A drone's arm folds by hand through 110° (108° on the rear pair). This ring must hold it at both ends and keep pressing it on its stops. Datum: hinge axis, z up from the barrel's floor, angles from the arm, mm.

- Pin: 3 diameter, through the middle.
- Nylon barrel of the arm: bore 10.4, with two opposite slots across the arm, 3.05 wide and 13.4 over both. The ring turns with the barrel and slides in it.
- Spring below: 9.4 outside, seat at z 11.1, pushing up with 60 N and 19 N more per mm.
- Steel cam above, fixed to the body: one straight ridge across the axis, reaching radius 4.9. Its flanks are 45°, its 0.6 wide tip is at z 12.8, its root at z 14.2. It stands at 35° open, 145° folded (rear 143°).

Rotor and headwind twist the arm with 0.23 N m. Greased. 80,000 a year.

Hard faces with vee grooves and ears, 80,000 times a year, would be slow to mill. I choose metal injection moulding in 42CrMo4, hardened to 50 HRC.

Two grooves cross the upper face at +28° and −28°. The ridge comes to rest at 35° or 145° (rear 143°), so it always stops 7° or more short of a groove's middle, on the flank, and the spring keeps driving the arm onto its stop. With 45° flanks, 60 N at radius 4.9 mm holds 0.29 N m before friction, above the 0.23 needed.

The grooves are 1.5 mm deep in a 2.6 mm thick disc, which leaves 1.1 mm below. To let go, the ring sinks 0.9 mm; the spring then gives 77 N.

The ears are 3 mm wide and 13.2 mm over both. They bear further out than the ridge does, so the ring doesn't bind. At 0.38 N m before friction, each takes about 33 N. The disc is 10.2 mm, the bore 3.1 mm.

CAD program (CadQuery, mm):

```python
"""Sliding cam. Its two ears slide in the barrel's splines, further out than the ridge bears, so that it can't bind; either way round is right."""

import math
import cadquery as cq

SIDES = (1, -1)
PIN_D = 3
CAM_Z = 11.1
CAM_H = 2.6
CAM_D = 10.2
CAM_EARS = (13.2, 3)
GROOVE = 1.5
FLANK = 45
GROOVE_ANGLE = 28


def vee(z, high):
    """Section of a cam's ridge or groove, with its point at z."""
    mouth = 0.3 + high / math.tan(math.radians(FLANK))
    return cq.Workplane("YZ").polyline([(-0.3, z), (0.3, z), (mouth, z + high), (-mouth, z + high)]).close()


level = cq.Plane.XY(origin=(0, 0, CAM_Z))

ears = (
    cq.Workplane(level)
    .rect(CAM_EARS[1], CAM_EARS[0])
    .extrude(CAM_H)
    .edges("|Z")
    .fillet(0.5)
)
cam = (
    cq.Workplane(level)
    .circle(CAM_D / 2)
    .extrude(CAM_H)
    .union(ears)
    .faces("<Z")
    .edges()
    .chamfer(0.3)
)

groove = vee(CAM_Z + CAM_H - GROOVE, 2).extrude(8, both=True)
for side in SIDES:
    cam = cam.cut(groove.rotate((0, 0, 0), (0, 0, 1), side * GROOVE_ANGLE))

cam = cam.cut(cq.Workplane(level).circle((PIN_D + 0.1) / 2).extrude(CAM_H))

result = cam
```
